Hardened 2 mm pins carry the gears of a small servo, and their ends are held in glass-filled nylon mouldings. At three of those ends the nylon needs help with the load.

1. Seats in the nylon: round, 3.56 mm across and 1.6 mm deep, of which the first 0.3 mm is a flared lead-in.
2. The pin reaches about 1.5 mm into the part and must be held closely, because its play shows at the servo's output.
3. Worst side load: 200 N, at stall.
4. A steel gear turns against the open end and must never rub on the nylon around it.
5. Two of the three go over standing pins together, out of sight, when the cover is closed.
6. With three per servo, 600,000 are needed a year.

A bare pin would press on the nylon with 200 / (2 x 1.5) = 67 MPa, even in a seat without a lead-in. A ring 3.6 mm across, seated 1.6 mm deep, bears on 1.15 mm of that, between the seat's lead-in and its own broken edge. That brings the pressure down to 200 / (3.6 x 1.15) = 48 MPa. The outside is knurled and 0.04 mm over the seat, so it holds by its press alone.

Brass suits both jobs: it turns quickly from bar, which counts at 600,000 a year, and it runs well against a greased steel gear.

The length is 1.7 mm. With 1.6 in the seat, 0.1 mm stands proud, and the gear meets brass before nylon. The bore is 2.005 mm, only 0.005 over the pin.

A 90 degree countersink, 2.6 mm wide at the open end, finds the pin when the cover comes down. The outer edges are broken by 0.15 mm, so the bush starts straight in its seat.

CAD program (build123d, mm):

```python
"""Pin bush."""

from build123d import *

LEAD_IN = 0.3  # by which the countersink widens the bore, each side
BUSH_D = 3.6  # over the knurl, which is not drawn
BUSH_BORE = 2.005
BUSH_L = 1.7
EDGE = 0.15  # broken edge of the small turned pieces
UP = (Align.CENTER, Align.CENTER, Align.MIN)

with BuildPart() as bush:
    Cylinder(BUSH_D / 2, BUSH_L, align=UP)
    chamfer(bush.edges().filter_by(GeomType.CIRCLE), EDGE)
    with Locations((0, 0, BUSH_L)):
        CounterSinkHole(BUSH_BORE / 2, BUSH_BORE / 2 + LEAD_IN, counter_sink_angle=90)

result = bush.part
```
